Air tubes, motor cables and signal cables cross the welded steel base of a winding machine, under its table. This part carries them in three separate groups.

- Each machine has three, all alike: 120 a year.
- Two hang lengthwise, each under one rail with at least 635 mm between its legs. The third hangs across two rails whose centres are 600 mm apart. All rails are 45 mm square tube.
- The third starts at the middle of another one's side, and lines must be able to branch off into it there.
- Lines enter the first two at one end through a 50 mm hole, whose axis is 57 mm below the rails.
- Side by side lie three tubes of 6 mm, two cables of 8 mm and four of 5 mm, with more on top.
- They are laid in after the base is painted, and tied down at least every 200 mm.

One length has to suit both ways of hanging. 620 mm fits between legs 635 mm apart, and still reaches under both rails at 600 mm centres.

The tray is a channel of 1.5 mm DC01, cut by laser and folded. It is 80 mm wide, 77 inside. The lines of the lowest layer take 3 x 6 + 2 x 8 + 4 x 5 = 54 mm, so there is room to part the groups. Four rows of strap slots, repeated every 160 mm, tie each group down by itself.

The walls are 40 mm high. On one side two ears, 30 mm wide, rise to 72 mm and are welded to the rails. This puts the floor 13.5 mm under the axis of the entry hole.

A 90 mm gap in the middle of the eared wall lets lines out into an 80 mm wide branch. The bend is cut away with it, so no edge stands up there.

The part in CadQuery (millimetres):

```python
"""Cable tray."""

import cadquery as cq

TABLE_Z = 740
TABLE_T = 25
TUBE = 45
SHEET = 1.5
PAD_T = 8
BASE_TOP = TABLE_Z - TABLE_T - PAD_T
TRAY_W = 80
TRAY_H = 40
TRAY_L = 620
TRAY_EAR = 30
TRAY_GAP = 90
STRAP_PITCH = 160
TRAY_Z = 590


def make_cable_tray(length):
    """It hangs by the two ears of one wall; a branch leaves through the gap between them, and straps pass through the slots of its floor."""
    half, straps = TRAY_W / 2, round(length / STRAP_PITCH)
    top = BASE_TOP - TUBE - TRAY_Z
    t = SHEET

    # Sheet bent at right angles, inside radius t
    tray = (
        cq.Workplane("YZ")
        .moveTo(-half, TRAY_H)
        .lineTo(-half, 2 * t)
        .tangentArcPoint((-half + 2 * t, 0), relative=False)
        .lineTo(half - 2 * t, 0)
        .tangentArcPoint((half, 2 * t), relative=False)
        .lineTo(half, top)
        .lineTo(half - t, top)
        .lineTo(half - t, 2 * t)
        .tangentArcPoint((half - 2 * t, t), relative=False)
        .lineTo(-half + 2 * t, t)
        .tangentArcPoint((-half + t, 2 * t), relative=False)
        .lineTo(-half + t, TRAY_H)
        .close()
        .extrude(length / 2, both=True)
    )

    between_ears = cq.Workplane("XY", origin=(0, half, TRAY_H)).box(
        length - 2 * TRAY_EAR, 8 * SHEET, top, centered=(True, True, False)
    )
    gap = cq.Workplane("XY", origin=(0, half - 2 * SHEET, 0)).box(TRAY_GAP, 4 * SHEET, 4 * top)

    # Slots for straps, 8 between their centres
    slots = (
        cq.Workplane("XY")
        .pushPoints(
            [(STRAP_PITCH * (k - (straps - 1) / 2), y) for k in range(straps) for y in (-28, -18, 3, 28)]
        )
        .slot2D(8 + 4, 4)
        .extrude(2 * SHEET, both=True)
    )
    return tray.cut(between_ears).cut(gap).cut(slots)


result = make_cable_tray(TRAY_L)
```
